Pivot shaft that carries and turns the gate of a vacuum valve, with vacuum at one end and air at the other. Datum: valve rear face, z = 0, positive outward.

- Bushes: 20 mm bore at z −12.5 to −2.5, 14 mm bore at z 46 to 56. O-rings seal on 20 mm at z −15.4 and −20.
- It turns 74.5° and slides 1.5 mm inward.
- Gate hub: z −30 to −42, with a washer seat at −40. It has an open slot 14 wide, round at its end 14 mm past the axis, 52.3° clockwise from the arm as seen from outside. The gate must slide off sideways once one M8 screw is slack.
- A 6 mm cross pin at z 23.5, in line with the arm, brings up to 28 N m.
- A spring of 14.9 mm inside diameter presses inward at z 28.5 with 210 N.
- The gate's overhang bends it with 9 N m.
- Fitted from outside through a 40 mm hole; blind end at z 58.5.
- 200 a year.

Bending is mild: 9 N m on 20 mm gives 11 MPa. The seals and the two bushes set the diameters, not strength. I turn it from 17-4PH, a stainless steel that hardens, and grind it where it seals and slides.

At the gate end a 38 mm head gives the hub a broad seat and still passes the 40 mm hole. On it stands a milled tongue, 27.9 x 13.9 mm, which fills the hub's slot with 0.1 mm of play. The tongue ends 0.5 mm short of the washer seat, so the M8 screw clamps the hub and not the shaft's own tip.

Behind the seals the shaft drops to 18.8 mm. The cross pin's hole lies in this waist, so its edges don't cut the O-rings when the shaft is pushed through them. The step down to the 14 mm tail is the seat of the spring. The tail stops at z 58, clear of the blind end.

The part in CadQuery (millimetres):

```python
"""Shaft."""

import cadquery as cq
from math import atan2, degrees

PIVOT = (-183, -245)
ARM_ANGLE = degrees(atan2(-PIVOT[1], -PIVOT[0]))
SWING = 74.5
SEAT = 25
GATE_T = 16
PAD_PROUD = 1
GATE_Z = SEAT + PAD_PROUD
FORK_ANGLE = 180 - ARM_ANGLE - SWING
HUB_Z = 4
WASHER_SEAT = (23.2, 2)
TONGUE, TONGUE_PLAY, HEAD_R, HEAD_T = (28, 14), 0.1, 19, 6
RING_Z = GATE_Z + GATE_T
SHAFT_D = 20
TAIL_D = 14
SHAFT_END = 58
CROSS_PIN = 23.5
REAR_BUSH = (TAIL_D, 16, 46, 56)
LIFT_SPRING = (19.5, 2.3, 17.5, 30.5, 3.5)
GATE_TAP = (8, 13)
COARSE = {2: 0.4, 3: 0.5, 4: 0.7, 5: 0.8, 6: 1, 8: 1.25, 10: 1.5, 12: 1.75}


def tap_drill(m, depth, pitch=None):
    pitch = pitch or COARSE[m]
    return round(m - pitch, 1), depth + min(3 * pitch, 3.5)


def solid(profile):
    return [(0, profile[0][1]), *profile, (0, profile[-1][1])]


HEAD_Z, WASHER_Z = -GATE_Z - HUB_Z, RING_Z - WASHER_SEAT[1]
SHAFT_TIP = 0.5 - WASHER_Z
LIFT_SEAT = REAR_BUSH[2] - LIFT_SPRING[2]
SHAFT_R, TAIL_R, WAIST_R = SHAFT_D / 2 - 0.015, TAIL_D / 2 - 0.015, 9.4  # the waist takes the pin's hole past the O-rings
SHAFT_PROFILE = [(HEAD_R, HEAD_Z), (HEAD_R, HEAD_Z + HEAD_T), (SHAFT_R, HEAD_Z + HEAD_T), (SHAFT_R, 1), (WAIST_R, 3), (WAIST_R, LIFT_SEAT),
                 (TAIL_R, LIFT_SEAT), (TAIL_R, SHAFT_END - 0.5), (6.7, SHAFT_END)]

tip = cq.Workplane("XY", origin=(0, 0, SHAFT_TIP))

tongue = tip.slot2D(*[size - TONGUE_PLAY for size in TONGUE], angle=-FORK_ANGLE).extrude(HEAD_Z - SHAFT_TIP)

shaft = cq.Workplane("XZ").polyline(solid(SHAFT_PROFILE)).close().revolve(360, (0, 0), (0, 1)).union(tongue)

for d, depth in (GATE_TAP, tap_drill(*GATE_TAP)):
    shaft = shaft.cut(tip.circle(d / 2).extrude(depth))

cross_hole = cq.Workplane("YZ", origin=(-SHAFT_D / 2, 0, CROSS_PIN)).circle(5.98 / 2).extrude(SHAFT_D)

result = shaft.cut(cross_hole)
```
